A robot keeps its axis positions through power cuts with a small battery pack behind its connector panel. This cover closes the opening and carries the pack, so both come out together.

- Opening: 60 × 48 mm in a 4 mm steel panel. Its centre is the datum.
- Panel threads: four M3 at x = ±36, y = ±18.
- Pack: 48 g, body 56 × 30 mm, hanging inward through the opening. Its two ears are 3 mm thick, with 3.4 mm holes at x = 0, y = ±18.5, and lie against the cover's inner face.
- Pack screws go in from the pack's side and must not stand out in front.
- Connectors and fittings leave 88 × 58 mm free round the centre, up to 8 mm from the panel. Further out, the latches and pins of the connector at one side come within 41.5 mm of the centre.
- Indoors, dusty; opened every few years.
- 300 a year.

This is a flat lid with six holes, so it is laser-cut from DC01 sheet, tapped and powder-coated. The two M3 threads are plugged for the coating, which would clog them.

At 82 × 56 mm it overlaps the opening by 11 mm at the sides and 4 mm above and below, and stays inside the free area. On its way in and out it passes the connector's pins with 0.5 mm to spare. Four 3.4 mm holes match the panel's threads.

The pack sets the thickness. Its screws need threads in the cover itself, and 3 mm of sheet gives M3 six turns. An M3 × 6 screw passes the 3 mm ear and ends flush with the front. Sheet of 1.5 mm would leave only three turns. The corners are rounded to 4 mm.

The model, in build123d:

```python
"""Battery cover."""

import math
from collections import namedtuple
from build123d import *

LEAD_IN = 0.5
RAMP_L, RAMP_ANGLE = 2, 30  # lead-in of a bore that an O-ring enters
RAMP_W = RAMP_L * math.tan(math.radians(RAMP_ANGLE))
PITCH = {3: 0.5, 4: 0.7, 5: 0.8, 6: 1, 8: 1.25, 10: 1.5, 12: 1.75, 16: 2}
CLEAR = {3: 3.4, 4: 4.5, 5: 5.5, 6: 6.6, 8: 9, 10: 11, 16: 18}
HERE = Location()


def lift(place, z, turn=0):
    return place * Pos(0, 0, z) * Rot(Z=turn)


def lifted(places, z):
    return [lift(place, z) for place in places]


def grid(place, wide, high=0):
    return [place * Pos(x, y) for x in sorted({-wide / 2, wide / 2}) for y in sorted({-high / 2, high / 2})]


Cut = namedtuple("Cut", "kind name places size depth above core ramp", defaults=(0, 0, 0, False))


def drilled(name, places, d, depth, above=0):
    return Cut("drill", name, places, d, depth, above)


def tapped(name, places, m, depth, above=0):
    return Cut("tap", name, places, m, depth, above)


def pilot(cut):
    """Diameter and depth of the drill that opens a hole."""
    if cut.kind == "tap":
        return round(cut.size - PITCH[cut.size], 2), cut.depth + 2 * PITCH[cut.size]
    return round(cut.size - 0.2, 1) if cut.kind == "ream" else cut.size, cut.depth


HATCH_T = 3
HATCH_HOLES, PACK_HOLES = grid(HERE, 72, 36), grid(HERE, 0, 37)


def outline(points, place=HERE):
    """A polygon; a third number rounds that corner."""
    clockwise = sum(a[0] * b[1] - a[1] * b[0] for a, b in zip(points, [*points[1:], points[0]])) < 0
    face = Face(Wire.make_polygon([(p[0], p[1], 0) for p in points[::-1 if clockwise else 1]]))
    for x, y, radius in (p for p in points if len(p) > 2 and p[2]):
        face = face.fillet_2d(radius, [face.vertices().sort_by_distance((x, y, 0))[0]])
    return place * face


def oblong(wide, high, corner=0, place=HERE):
    return outline([(x * wide / 2, y * high / 2, corner) for x, y in ((1, 1), (-1, 1), (-1, -1), (1, -1))], place)


def stepped(*steps):
    """One side of a half section from (diameter, from, to)."""
    return [(d / 2, z) for d, *ends in steps for z in ends]


def cutter(cut):
    """What one place of a machining row takes away."""
    if cut.kind in ("face", "pocket"):
        return Solid.extrude(oblong(*cut.size, Pos(0, 0, -cut.depth)), (0, 0, cut.depth + cut.above))
    r = cut.size / 2
    wide, long = (RAMP_W, RAMP_L) if cut.ramp else (LEAD_IN, LEAD_IN)
    wall = [(r + wide, 0), (r, -long), (r, -cut.depth)] if cut.kind == "seat" else [(r, cut.above), (r, -cut.depth)]
    tip = -cut.depth
    if cut.kind in ("drill", "tap"):
        d, depth = pilot(cut)
        wall += stepped((d, -cut.depth, -depth)) if cut.kind != "drill" else []
        tip = -depth - d / 2 * math.tan(math.radians(20))
    return Solid.revolve(outline([(0, cut.above), *wall, (0, tip)], Rot(X=90)), 360, Axis.Z)


def machine(cuts):
    """Cuts a machining table out of the part that is being built."""
    add([place * tool for cut in cuts for tool in [cutter(cut)] for place in cut.places], mode=Mode.SUBTRACT)


Plate = namedtuple("Plate", "face t holes")  # outline with its windows, thickness, machining table


def through(name, places, d, t):
    return drilled(name, lifted(places, t), d, t + 0.2)


def threaded(name, places, m, t):
    return tapped(name, lifted(places, t), m, t + 2 * PITCH[m])


def battery_cover():
    return Plate(oblong(82, 56, 4), HATCH_T, [through("rim screws", HATCH_HOLES, CLEAR[3], HATCH_T), threaded("pack screws", PACK_HOLES, 3, HATCH_T)])


plate = battery_cover()

with BuildPart() as part:
    extrude(plate.face, plate.t, dir=(0, 0, 1))
    if plate.holes:
        machine(plate.holes)

result = part.part
```
